One hinge pin is to serve five joints under a robotic mower: four in the links that carry its cutting deck, one in the tail wheel.

- Each joint is a fork, 41.7 to 42.8 mm over its cheeks, with 6.2 mm holes in line. The thinnest cheeks are about 2.3 mm, in steel sheet or aluminium; one fork is filled nylon.
- A plastic eye or wheel hub with a 6.2 mm bore swings or rolls on the pin between the cheeks. The pin itself must not turn, or it would wear the cheeks.
- Worst load is 210 N across the pin, near mid-span, when the deck runs into a root.
- There is 6 mm of room outside each cheek.
- Wet grass, grit and fertiliser. It goes in from one side by hand tool and must come out for repair.
- Yearly need: 150,000.

Taking the load at the middle of a 40.5 mm span, the moment is 210 x 40.5 / 4 = 2.1 N m. On 6 mm diameter that is about 100 MPa, half the yield of even soft 304 stainless, which also stands up to wet grass.

A 10 x 2 mm head stops the pin on one side. Right under it a knurl of 6.26 mm bites into the 6.2 mm hole and keeps the pin from turning. The knurl is 2.2 mm long, so it stays within the thinnest cheek and never touches the moving eye.

At the far end a groove, 5 mm across and 0.75 mm wide, takes a standard size 5 retaining clip. It starts 43.3 mm from the head, which leaves 0.5 mm of play over the widest fork. The tip is chamfered to find the second hole.

At 150,000 a year, heading from wire in one blow and rolling knurl and groove wastes almost no metal.

The model, in FreeCAD:

```python
"""Pin."""

import FreeCAD as App
import Part
from FreeCAD import Vector

PIN = 6
PIN_GRIP = 43.3
PIN_HEAD = (10, 2)
PIN_KNURL = (6.26, 2.2)
CLIP_GROOVE = 0.75


def turned(profile):
    """Revolves a closed (radius, z) profile about Z."""
    points = [Vector(r, 0, z) for r, z in profile]
    face = Part.Face(Part.makePolygon([*points, points[0]]))
    return face.revolve(Vector(0, 0, 0), Vector(0, 0, 1), 360)


def pin_profile():
    (head, high), (knurl, gripped), r, tip = PIN_HEAD, PIN_KNURL, PIN / 2, -PIN_GRIP - 3
    groove = [(r, -PIN_GRIP), (r - 0.5, -PIN_GRIP), (r - 0.5, -PIN_GRIP - CLIP_GROOVE), (r, -PIN_GRIP - CLIP_GROOVE)]
    return [(0, high), (head / 2 - 0.4, high), (head / 2, high - 0.4), (head / 2, 0), (knurl / 2, 0), (knurl / 2, 0.4 - gripped), (r, -gripped), *groove, (r, tip + 0.6), (r - 0.6, tip), (0, tip)]


def make_pin():
    """A knurl under its head keeps it from turning; the groove takes a DIN 6799 clip of size 5."""
    return turned(pin_profile())


result = make_pin()
Part.show(result)
```
